A toy duck's hollow body comes in two halves; this is the right one. Positions are y behind the drive axle, z above the floor and x from the mid-plane. The left half brings three 2.6 mm screws, at (y, z) = (-29.7, 30), (48.3, 22) and (46, 78), to x = 12. A leg's 10 mm journal turns at (22, 41), a 6 mm stop peg 13 mm below it swings with the leg, and a wing's 8 mm square root plugs in at (-2.5, 80). The weight rests on a gearbox top at z = 67.7. A belly plate 72 by 57 mm closes the bottom, its edge flange topping out at z = 14.6. A chest panel fills z 48 to 92 ahead of y = -8.3, and an oval tail panel, 41 by 51 mm, sits at z = 46. A clamp ring grips a 31 mm neck flange at y = 10, z = 101. The head's 26 mm neck stands in that flange at z = 102.9, its end rising 2 degrees outward. A 20 mm wheel, 4 mm wide and thrown 1.8 mm off the axle, turns at x = 21.7. The gearbox's side, at x = 18.5, has a 3 mm slot at (2.5, 46) for a steadying peg. On the mid-plane a 3 by 3.4 mm rod rises through the shoulder to the bill at y = 4.5, and the buttons' lead at y = 13. Toddlers pull legs and wings with 90 N and drop the toy from 850 mm; 150,000 a year.

Journal, wing root and screws all run sideways, so I mould the half in ABS and draw it that way; it also takes screws well. The wall is 2 mm, with 1.6 mm ribs across the broad flank.

The 90 N pull on a leg tries to lever its journal out, so the bearing is a boss 8.6 mm long instead of a hole in the wall. A blind pocket below it takes a stop peg on the leg. The wing's root sits in a square socket, with a hole for a screw from inside.

A deep rib with a foot rests on the gearbox and carries the weight into the flank. Four lugs hold the belly plate's flange down, and a gusseted ledge backs the tail panel. Three 5.2 mm bosses reach in to x = 12 for the screws. Along the seam a tongue, 0.95 mm thick and 1.3 mm long, slips inside the other half, so the edges stay level after a drop.

The head's seat in the neck ring rises 0.07 mm from its inner edge to the rim, at the same 2 degrees as the neck's end, so the two meet face to face. A seat that fell by as much would catch the core behind its inner edge on the sideways draw, and touch the neck only at that edge.

CAD program (build123d, mm):

```python
"""Body shell right. It lies at -x, so the screws' x = 12 is -12 here; what both halves share is drawn at +x and mirrored."""

import math
from functools import cache
from build123d import *

WALL = 2.0
LAP = 1.3  # the right halves have a tongue along the seam
THIN = 1.4  # wall of the gearbox
RIB_T = 1.6  # at the shells' widest
DRAFT = 0.6
SEAM = 0.1  # each half stops this far short of the middle
GAP = 0.15  # round every inserted panel
PLAY = 0.2  # on the diameter of running bores
PILOT_D = 2
CLEAR_D = 2.9
BOSS_D = 5.2
LEAD_IN = 0.5  # on spigots, pins and the mouths that they enter
BODY = [(10.8, -22.3, 13, 46.7, 26.9), (11.1, -25, 12.9, 49.4, 29.6), (11.9, -27.1, 12.7, 51.6, 31.6), (13.4, -28.9, 12.4, 53.6, 33.3), (16, -31, 12, 56.2, 35.2),
        (20, -33.4, 11.6, 59.5, 37.4), (26, -36, 11.1, 63.4, 40.1), (33, -38, 10.7, 66.6, 42.5), (40, -39.2, 10.5, 68.4, 44.1), (47, -39.6, 10.4, 69, 44.4),
        (55, -39.2, 10.3, 68.2, 44), (65, -37.4, 10.2, 65, 42.3), (75, -34, 10.1, 59.5, 39.3), (85, -28.8, 10, 51.8, 34.9),
        (93, -23, 10, 43.9, 30.2), (100, -16.3, 10, 35.8, 25)]
FULLNESS = 2.2
SHOULDER_Z = 99
SHELL_SCREWS = [(-29.7, 30), (48.3, 22), (46, 78)]  # y, z
SHELL_JOINT_X = -12  # where tubes and bosses meet
TAIL = (52, 84, 15, 7.5, 40)  # tail tuft: y, z, half length, radius, rise
BELLY_LUGS = [(-15.6, 20, 3.6), (3, 27.2, 1.6), (24, 27.2, 3.6), (41, 18.6, 3.6)]  # y, inner x and height of the lugs over the belly plate
BODY_RIBS, BODY_RIB_X = [(55, -6.5, 70), (62.5, -6.5, 70), (70, -6.5, 70), (38, -34, -10), (38, 38, 70)], 28  # z, from and to y
FENDER = [(14.4, 14.65), (11.4, 14.65), (10.1, 17), (8.1, 19.3), (9.3, 20.4), (11.5, 17.9), (12.4, 16.25), (14.4, 16.25)]  # y, z of the guards before and behind each wheel
STEADY, STEADY_D = (2.5, 46), 2.8  # y, z and peg of the posts that steady the gearbox
SADDLE_X, SADDLE_T, SADDLE_W, SADDLE_RISE = 12, 2.2, 6.6, 21  # the ribs that set the body on top of the gearbox
BIB_LOW = 48
BIB_HIGH = 92
BIB_REAR = -8.3
BIB_TAB_W, BIB_TAB_Z = 13.6, 42
CAP_Z, CAP_HALF_W, CAP_HALF_H = 46, 20.7, 25.5
CAP_FOOT_X, CAP_FOOT_Y, CAP_FOOT_H = (19.6, 22.1), 57.4, 10  # the cap stands on a gusseted ledge of each shell
NECK_Y, NECK_R, NECK_FLANGE_R, NECK_JOINT_Z = 10, 13, 15.5, 102.9
NECK_PILOT, NECK_DRAFT, NECK_PINCH = 1.5, 0.035, 0.015  # depth of the head in the body's ring, slope of their butt, bite of the collar on each flange
GATE_ROOM = 0.6
COLLAR_LOW = 99.2
COLLAR_HIGH = 115.1
COLLAR_WALL = 1.6
COLLAR_CONE = 1.1
COLLAR_CONE_R = 25.5
COLLAR_Z = (COLLAR_LOW + COLLAR_HIGH) / 2
WING_ROOT = (-2.5, 80)
WING_ROOT_X = 29.5
WING_KEY = 8
WING_KEY_R = 1.5
HIP_Y = 22
HIP_Z = 41
LEG_X = 42.1
LEG_R = 8
HIP_D = 10
HIP_KEY_X = 33
LEG_STOP = 8.4
LEG_PEG_D = 6
LEG_PEG_DROP = 13
LEG_PEG_X = 37.3
PLATE = (-23.8, 13, 48.2, 28.4)  # front, widest and rear y, half width
FLANGE_TOP = 14.6
NUB_Y = -25
NUB_D = 5
SLOT_X, SLOT_Y = (19, 24.6), 13.1
BOX_X = 18.5
BOX_IN = BOX_X - THIN
ROD_Y = 4.5
ROD_W = 3.4
ROD_T = 3
BOX_TOP = 67.7
LEAD_SLOT = 10.6


def pin(root, tip, d, draft=DRAFT):
    """A round post or cored hole, d across at its tip and wider toward its root."""
    run = Vector(tip) - Vector(root)
    plane = Plane(root, z_dir=run)
    if not draft:
        return Solid.make_cylinder(d / 2, run.length, plane)
    return Solid.make_cone(d / 2 + run.length * math.tan(math.radians(draft)), d / 2, run.length, plane)


def pin_x(at, root, tip, d, draft=DRAFT):
    return pin((root, *at), (tip, *at), d, draft)


def pin_z(at, root, tip, d, draft=DRAFT):
    return pin((*at, root), (*at, tip), d, draft)


def pointed(along, at, root, tip, d, draft=DRAFT, edge=LEAD_IN):
    """A post with a lead-in at its tip."""
    neck = tip + math.copysign(edge, root - tip)
    return along(at, root, neck, d, draft).fuse(along(at, neck, tip, d - 2 * edge, 45))


def mouth(along, at, face, inward, d, edge=LEAD_IN):
    """The lead-in of a hole that runs from a face, up (1) or down (-1) its axis."""
    return along(at, face - inward * 0.1, face + inward * (edge + 0.1), d - 0.2, 45)


def upward(wire):
    face = Face(wire)
    return face if face.normal_at().Z > 0 else -face


def outline(*corners):
    """A face through corners (u, v) or (u, v, radius)."""
    face = upward(Wire.make_polygon([c[:2] for c in corners]))
    for corner in corners:
        if len(corner) > 2 and corner[2]:
            face = face.fillet_2d(corner[2], [min(face.vertices(), key=lambda v: math.dist((v.X, v.Y), corner[:2]))])
    return upward(face.outer_wire())


def rect(u0, u1, v0, v1, r=0):
    return outline((u0, v0, r), (u1, v0, r), (u1, v1, r), (u0, v1, r))


def tile(at, w, h, r=0):
    return rect(at[0] - w / 2, at[0] + w / 2, at[1] - h / 2, at[1] + h / 2, r)


def link(a, b, ra, rb=None):
    """Two round ends joined by their tangents."""
    rb = rb or ra
    a, b = Vector(*a), Vector(*b)
    way = (b - a).normalized()
    lean = math.degrees(math.acos((ra - rb) / (b - a).length))
    left, right = way.rotate(Axis.Z, lean), way.rotate(Axis.Z, -lean)
    return upward(Wire([Edge.make_three_point_arc(a + left * ra, a - way * ra, a + right * ra), Edge.make_line(a + right * ra, b + right * rb),
                        Edge.make_three_point_arc(b + right * rb, b + way * rb, b + left * rb), Edge.make_line(b + left * rb, a + left * ra)]))


def grown(face, by):
    return upward(face.outer_wire().offset_2d(by)) if by else face


def pad(face, axis, root, tip, draft=DRAFT):
    """The face drawn along an axis from root to tip, narrowing by the draft. Its u and v are y and z, x and z, or x and y."""
    plane, sense = {"x": (Plane.YZ, 1), "y": (Plane.XZ, -1), "z": (Plane.XY, 1)}[axis]
    run = abs(tip - root)
    if draft:
        end = face.outer_wire().offset_2d(-run * math.tan(math.radians(draft)), Kind.INTERSECTION)
        solid = Solid.make_loft([face.outer_wire(), upward(end).outer_wire().moved(Pos(0, 0, run))], ruled=True)
    else:
        solid = Solid.extrude(face, (0, 0, run))
    if (tip - root) * sense < 0:
        solid = solid.mirror(Plane.XY)
    return solid.moved(plane.offset(root * sense).location)


def block(x0, x1, y0, y1, z0, z1):
    return Solid.make_box(x1 - x0, y1 - y0, z1 - z0, Plane((x0, y0, z0)))


def turned(face, at=(0, 0)):
    """The face, drawn as radius and z, turned about an upright axis; its seam lies toward -x."""
    return Solid.revolve(face.moved(Plane.XZ.location), 360, Axis.Z).moved(Location((*at, 0), (0, 0, 180)))


def oval(z, front, widest, rear, half, fullness=FULLNESS):
    """A level egg-shaped section."""
    points = []
    for k in range(20):
        c, s = -math.cos(k * math.pi / 10), -math.sin(k * math.pi / 10)
        r = (abs(c) ** fullness + abs(s) ** fullness) ** (-1 / fullness)
        points.append(Vector(half * r * c, widest + r * s * (rear - widest if s > 0 else widest - front), z))
    return Wire([Edge.make_spline(points, periodic=True, parameters=list(range(21)))])


def hull(rows, inset=0, fullness=FULLNESS):
    """A smooth body through rows of egg-shaped sections, or the room that lies `inset` inside it."""
    wires = []
    for k, (z, front, widest, rear, half) in enumerate(rows):
        low, high = rows[max(k - 1, 0)], rows[min(k + 1, len(rows) - 1)]
        lean = [math.atan2(abs(high[i]) - abs(low[i]), high[0] - low[0]) for i in (1, 3, 4)]
        rise = inset * sum(map(math.sin, lean)) / 3
        step = [inset * math.cos(a) + (inset * math.sin(a) - rise) * math.sin(a) for a in lean]
        wires.append(oval(z + rise, front + step[0], widest, rear - step[1], half - step[2], fullness))
    return Solid.make_loft(wires)


def spheroid(half_length, radius):
    """A feather or lobe along x."""
    arc = Edge.make_ellipse(half_length, radius, start_angle=0, end_angle=180)
    return Solid.revolve(Face(Wire([arc, Edge.make_line(arc @ 1, arc @ 0)])), 360, Axis.X)


def fused(*solids):
    return solids[0].fuse(*solids[1:])


@cache
def skin(inset=0):
    return hull(BODY, inset)


def trunk(inset=0):
    """The left half of the body up to the shoulder; a room inside it runs past the seam."""
    return skin(inset) & pad(rect(-60, 80, 0, SHOULDER_Z - inset), "x", -2 if inset else SEAM, 50)


def tail_tuft(inset=0):
    y, z, half_length, radius, rise = TAIL
    return spheroid(half_length - inset, radius - inset).moved(Plane.YZ.location * Location((y, z, 0), (0, 0, rise)) * Rot(-90, 0, 0))


def bib_window(grow=0):
    """The left half of the opening that the bib fills."""
    side = outline((-50, BIB_LOW + 0.6), (BIB_REAR, BIB_LOW, 3), (BIB_REAR, 68, 30), (BIB_REAR - 4, BIB_HIGH, 3), (-50, BIB_HIGH - 0.6))
    tab = rect(-BIB_TAB_W / 2 - grow, BIB_TAB_W / 2 + grow, BIB_TAB_Z - grow, BIB_LOW + 4, 2)
    return pad(grown(side, grow), "x", -2 if grow > 0 else 0, 50), pad(tab, "y", -34, -45, 1)


def cap_window(grow=0):
    wires = [oval(-y, CAP_Z - CAP_HALF_H - more, CAP_Z, CAP_Z + CAP_HALF_H + more, CAP_HALF_W + more, 2.35) for y, more in ((50, grow + 0.25), (75, grow - 0.25))]
    return Solid.make_loft([wire.moved(Plane.XZ.location) for wire in wires], ruled=True)


def plate_outline(grow=0):
    front, widest, rear, half = PLATE
    return upward(oval(0, front - grow, widest, rear + grow, half + grow))


def nub_ear(grow=0):
    r = NUB_D / 2 + 0.1 + grow
    return outline((-r - 3, -21), (-r - 3, -23.3 - grow), (-r, -23.6 - grow, 1.0), (-r, NUB_Y - r, r - 0.05), (r, NUB_Y - r, r - 0.05), (r, -23.6 - grow, 1.0), (r + 3, -23.3 - grow), (r + 3, -21))


def wheel_slot():
    return pad(rect(*SLOT_X, -SLOT_Y, SLOT_Y, 0.9), "z", 0, FLANGE_TOP, 0)


def hip_recess(grow=0):
    return link((HIP_Y, HIP_Z), (HIP_Y, HIP_Z - 17), LEG_R + 0.8 + grow, LEG_R + 3.8 + grow)


def leg_pocket(grow=0):
    """The blind slot in which the leg's peg swings."""
    slack, turn = 0.3, math.radians(LEG_STOP)
    y, z = LEG_PEG_DROP * math.sin(turn) - slack, HIP_Z - LEG_PEG_DROP * math.cos(turn)
    return link((HIP_Y - y, z), (HIP_Y + y, z), LEG_PEG_D / 2 + slack + grow)


def wing_socket(grow=0):
    """The square key of the wing's root, left side."""
    return pad(tile(WING_ROOT, WING_KEY + 2 * grow, WING_KEY + 2 * grow, WING_KEY_R + grow), "x", 41.5, WING_ROOT_X - max(grow - 0.1, 0), 1)


def collar_lip(r):
    """How far above and below the collar's middle the flanges bear on its conical lips."""
    return COLLAR_HIGH - COLLAR_WALL - COLLAR_Z + COLLAR_CONE * (1 - 2 * r / (COLLAR_CONE_R - COLLAR_WALL * 0.2)) + NECK_PINCH


def neck_ring():
    """The head butts on it inside a rim, on a seat that rises outward to free the core, and the collar's lower lip wedges under its flange."""
    r, rim, top = NECK_R - WALL, NECK_R + PLAY / 2, NECK_JOINT_Z + NECK_PILOT
    return turned(outline((r, SHOULDER_Z - 1), (NECK_R, SHOULDER_Z - 1), *((at, COLLAR_Z - collar_lip(at)) for at in (NECK_R, NECK_FLANGE_R)), (NECK_FLANGE_R, top - 0.1),
                          (rim + LEAD_IN, top), (rim, top - LEAD_IN), (rim, NECK_JOINT_Z + (rim - r) * NECK_DRAFT), (r, NECK_JOINT_Z)), (0, NECK_Y))


def neck_key(grow=0):
    return tile((0, NECK_JOINT_Z + 0.2), 1.6 + 2 * grow, 5.6 + 2 * grow)


def lap(shape, tongue):
    """The tongue along a seam, or the rebate that takes it; shape(inset) is the whole that the halves enclose."""
    if tongue:
        return shape(WALL / 2 + 0.05) & block(SEAM - LAP, SEAM, -60, 90, 0, 200), Mode.ADD
    return shape(WALL / 2 - 0.05) & block(-1, LAP, -60, 90, 0, 200), Mode.SUBTRACT


def saddle():
    """A deep rib with a foot, which takes the wheels' load from the gearbox into the shell."""
    root, y = 44, STEADY[0]
    low = BOX_TOP + 0.05 - root * math.tan(math.radians(DRAFT))
    ribs = pad(outline((y + SADDLE_T / 2 - SADDLE_W, low), (y + SADDLE_T / 2, low), (y + SADDLE_T / 2, low + SADDLE_RISE), (y - SADDLE_T / 2, low + SADDLE_RISE),
                       (y - SADDLE_T / 2, low + 3), (y + SADDLE_T / 2 - SADDLE_W, low + 3)), "x", root, SADDLE_X - 1)
    side = outline((SADDLE_X, BOX_TOP + 0.8), (SADDLE_X + 3, BOX_TOP - 1), (root + 1, BOX_TOP - 1), (root + 1, 92), (SADDLE_X + 18, 92), (SADDLE_X, BOX_TOP + 3))
    return ribs & pad(side, "y", -10, 10, 0)


def cap_ledge():
    """The ledge under the tail cap's foot, and its two gussets."""
    root, tip = 38, CAP_FOOT_X[0] + 0.8
    face, low, high = CAP_FOOT_Y + 0.1, CAP_Z - CAP_FOOT_H / 2, CAP_Z + CAP_FOOT_H / 2
    return pad(outline((face, low), (face, high), (face - 10, high), (face - 10, high - WALL), (face - WALL, high - WALL), (face - WALL, low + WALL), (face - 10, low + WALL), (face - 10, low)), "x", root, tip)


def body_half(tongue):
    """What both shells share, drawn on the left."""
    seat_x = LEG_X - 0.3
    left = block(SEAM, 60, -60, 90, 0, 120)
    with BuildPart() as half:
        add(trunk())
        add([tail_tuft() & left, neck_ring() & left])
        seam, how = lap(trunk, tongue)
        add(seam, mode=how)
        add([trunk(WALL), tail_tuft(WALL)], mode=Mode.SUBTRACT)
        # hip seat, bearing and stop, wing socket, gearbox steady and saddle, ledge for the tail cap, lugs for the belly plate, ribs and wheel guards
        inside = [pad(hip_recess(WALL), "x", 46, seat_x - WALL), pin_x((HIP_Y, HIP_Z), seat_x, HIP_KEY_X + 0.2, HIP_D + 3.2), wing_socket(WALL + 0.1),
                  pad(leg_pocket(1.6), "x", 42, LEG_PEG_X - 2), pin_x(STEADY, 46, BOX_X + 0.2, 3.8),
                  pad(tile((STEADY[0], STEADY[1] - 5), RIB_T, 10), "x", 44, BOX_X + 1) & pad(outline((BOX_X, STEADY[1] + 1), (BOX_X, STEADY[1]), (44, STEADY[1] - 9), (44, STEADY[1] + 1)), "y", -5, 10, 0),
                  saddle(), cap_ledge(),
                  *(pad(tile((y, FLANGE_TOP + 0.05 + h / 2), 3, h), "x", x + 12, x) for y, x, h in BELLY_LUGS),
                  *(pad(rect(y0, y1, z - RIB_T / 2, z + RIB_T / 2), "x", 43.5, BODY_RIB_X) for z, y0, y1 in BODY_RIBS),
                  *(pad(outline(*((s * y, z) for y, z in FENDER)), "x", 40, SLOT_X[0] + 0.2) for s in (-1, 1))]
        add(fused(*inside) & skin(WALL / 2))
        add(pointed(pin_x, STEADY, BOX_X + 1, BOX_IN - 0.8, STEADY_D, 0, 0.8))
        add([pad(hip_recess(), "x", 46, seat_x, 2), pad(leg_pocket(0.1), "x", 43, LEG_PEG_X - 0.4)], mode=Mode.SUBTRACT)
        add([pin_x((HIP_Y, HIP_Z), 47, 30, HIP_D + PLAY), mouth(pin_x, (HIP_Y, HIP_Z), seat_x, -1, HIP_D + 0.5, 0.7), wing_socket(0.1), pin_x(WING_ROOT, 31, 25, CLEAR_D, 0)], mode=Mode.SUBTRACT)
        # openings for bib, tail cap, belly plate and wheel
        for opening in (*bib_window(GAP), cap_window(GAP), pad(plate_outline(GAP), "z", 9, FLANGE_TOP - 0.2, 0), pad(nub_ear(GAP), "z", 9, FLANGE_TOP, 0), wheel_slot()):
            add(opening, mode=Mode.SUBTRACT)
        # guide for the bill rod, way for the button lead, notch for the collar's key, relief under the head's gate
        add([pad(tile((0, ROD_Y), ROD_T + 0.3, ROD_W + 0.4), "z", 95, 100, 0), pad(tile((0, NECK_Y + 3.8), LEAD_SLOT, 5, 1.5), "z", 95, 100, 0),
             pad(neck_key(0.1), "y", NECK_Y + 9, NECK_Y + 17, 0), pin_z((0, NECK_Y), NECK_JOINT_Z - GATE_ROOM, COLLAR_Z, 2 * NECK_R, 0) & block(-1, 3.5, NECK_Y, 30, 90, 120)], mode=Mode.SUBTRACT)
    return half.part


with BuildPart() as shell:
    add(body_half(True).mirror(Plane.YZ))
    add([pointed(pin_x, at, -40, SHELL_JOINT_X, BOSS_D) & skin(WALL / 2).mirror(Plane.YZ) for at in SHELL_SCREWS])
    add([pin_x(at, SHELL_JOINT_X + 1, SHELL_JOINT_X - 9, PILOT_D) for at in SHELL_SCREWS], mode=Mode.SUBTRACT)

result = shell.part
```
